A pipette's volume is set by turning a spindle, one microlitre a turn, and must be lockable every 0.02 µL. This ring turns with the spindle and is what the lock grips. Heights are from the flat plate that it stands on.

- Spindle: 6 mm across, with a flat 2.3 mm from the axis. The ring must be free to slide along it.
- A spring, 8 mm outside and 7 mm inside, presses the ring on the plate with about 4 N; this friction keeps an unlocked setting.
- Lock: two fingers, 2.3 mm high, come down to the plate from above, reaching to 5.3 mm from the axis. Opened, their underside is at 2.5 mm.
- The fingers may come down between two steps and must still find one.
- Torque with the lock shut: 50 N·mm.
- Steam at 121 °C; no grease on the teeth.
- Quantity: 50,000 a year.

One microlitre a turn and 0.02 µL a step make 50 teeth. Such small teeth, in steam and rubbing dry, suggest moulded PPSU.

The teeth are pointed, 12.2 mm across the tips and 1 mm deep. At a mean radius of 5.6 mm the locked torque puts 50/5.6 = 9 N on them. Their tops stand at 2.2 mm, 0.3 mm below the opened fingers.

Each tooth ends upward in a gable whose flanks lean 22° from the axis. A finger that comes down between two steps slides off the gable and turns the ring to the nearest gap.

A hub 9.8 mm across and 3 mm high carries the spring; it stays 0.4 mm inside the fingers' reach. The bore is 6.1 mm with a flat at 2.35 mm, so the ring slides and the spring keeps it on the plate. The flat's edge carries 50/1.9 = 26 N along 3 mm.

The part in FreeCAD (millimetres):

```python
"""Lock ring. Its teeth and the fingers' end in gables, which turn it to the nearest step as the lock shuts."""

import FreeCAD as App
import Part
from FreeCAD import Vector
from math import cos, hypot, pi, radians, sin, sqrt, tan

SEAM = 0.1
STEPS = 50  # of 0.02 microlitres in a turn; the ring has a tooth for each
LOCK_D = 12.2
LOCK_DEPTH = 1
LOCK_FLANK = 22
LOCK_RING_T = 2.2
LOCK_HUB_D = 9.8
LOCK_HUB_T = 3
SPINDLE_D = 6
FLAT_Y = 2.3


def serration(count, tip_d, depth):
    """Pointed teeth, one of them toward -y, opposite the bore's flat."""
    radii = [tip_d / 2 - depth * (k % 2) for k in range(2 * count)]
    return [(r * sin(k * pi / count), -r * cos(k * pi / count)) for k, r in enumerate(radii)]


def gable_rise(d, flank):
    """Half the height of a face tooth on that diameter."""
    return pi * d / STEPS / 4 / tan(radians(flank))


def gabled_prism(points, h, flank):
    """A prism from z = 0 with pointed face teeth about height h, high toward -y."""
    foot = [Vector(x, y, 0) for x, y in points]
    rim = [Vector(x, y, h + (-1) ** k * gable_rise(2 * hypot(x, y), flank)) for k, (x, y) in enumerate(points)]
    apex = Vector(0, 0, h)
    faces = [Part.Face(Part.makePolygon(foot[::-1] + [foot[-1]]))]
    for k in range(len(points)):
        faces.append(Part.Face(Part.makePolygon([foot[k - 1], foot[k], rim[k], rim[k - 1], foot[k - 1]])))
        faces.append(Part.Face(Part.makePolygon([apex, rim[k - 1], rim[k], apex])))
    return Part.Solid(Part.Shell(faces))


def keyed_hole(d, grow, start, end):
    """A hole for the spindle and its flat."""
    r = (d + grow) / 2
    y = FLAT_Y + max(grow, 0) / 2
    x = sqrt(r ** 2 - y ** 2)
    left, right = Vector(-x, y, start), Vector(x, y, start)
    arc = Part.Arc(left, Vector(0, -r, start), right).toShape()
    flat = Part.LineSegment(right, left).toShape()
    return Part.Face(Part.Wire([arc, flat])).extrude(Vector(0, 0, end - start))


ring = gabled_prism(serration(STEPS, LOCK_D, LOCK_DEPTH), LOCK_RING_T - gable_rise(LOCK_D, LOCK_FLANK), LOCK_FLANK)
ring = ring.fuse(Part.makeCylinder(LOCK_HUB_D / 2, LOCK_HUB_T)).removeSplitter()
ring = ring.cut(keyed_hole(SPINDLE_D, SEAM, 0, LOCK_HUB_T))

result = ring
Part.show(result)
```
